The back wall of a see-through storage chamber stands between two side walls 286 mm apart, and between a floor and a top panel 497 mm apart. A frame behind it covers the outer 20 mm at each side and has to be joined to it airtight. The wall carries the rear corners of the shelves on eight studs, whose spigots are 6 mm across and 4.5 mm long. They sit 132 mm either side of the middle, at 65, 165, 265 and 365 mm above the floor. Up to 40 N may rest on a single stud. Light should come in from behind, the chamber's air is kept dry, and cleaning is by water and mild detergent. We build 1,000 cabinets a year with one such wall each.

The wall has to pass light, seal round its rim and hold eight loaded studs. Clear acrylic does this and can be solvent-cemented to walls and frame.

The thickness is 5 mm. The 4.5 mm spigots then end inside the sheet, and the frame behind can lie flat against it. This needs extruded sheet, which keeps within 5% and so is at least 4.75 mm thick; cast sheet sold as 5 mm may be only 4.1 mm, and the spigots would stand out and hold the frame off. The outline is a plain rectangle, 286 × 497 mm, with sharp corners, because a rounded corner would leave a leak where three walls meet.

Routing cuts outline and holes in one setting and leaves edges smooth enough for cement. Extruded sheet crazes, though, where solvent meets the stresses that cutting leaves, at the rim and round the loaded studs. The cut panel is therefore annealed for some hours at about 75 °C and cooled slowly before it is cemented. The eight holes are 6.1 mm, 0.1 mm over the spigots. They go right through, which is harmless here: at 132 mm from the middle they lie within the strip that the frame covers and closes. About 8 mm of sheet remains between each hole and the side edge.

The model, in build123d:

```python
"""Rear panel, centred on x and y, with y up: the chamber's floor lies at y = -248.5.

FLOOR_Z, CEILING_Z and STUD_ZS are heights above the ground on which the cabinet stands.
"""

from build123d import *

PANEL_T, PANEL_X = 5, 143
FLOOR_Z, CEILING_Z = 140, 637
PANEL_H = CEILING_Z - FLOOR_Z
STUD_HOLE = 6.1
STUD_ZS, REAR_STUD_X = (205, 305, 405, 505), 132


def plate(width, length, thickness, radius=0, holes=(), hole=0):
    with BuildPart() as flat:
        with BuildSketch():
            RectangleRounded(width, length, radius) if radius else Rectangle(width, length)
            if holes:
                with Locations(*holes):
                    Circle(hole / 2, mode=Mode.SUBTRACT)
        extrude(amount=thickness)
    return flat.part


studs = [(s * REAR_STUD_X, z - FLOOR_Z - PANEL_H / 2) for s in (-1, 1) for z in STUD_ZS]

result = plate(2 * PANEL_X, PANEL_H, PANEL_T, 0, studs, STUD_HOLE)
```
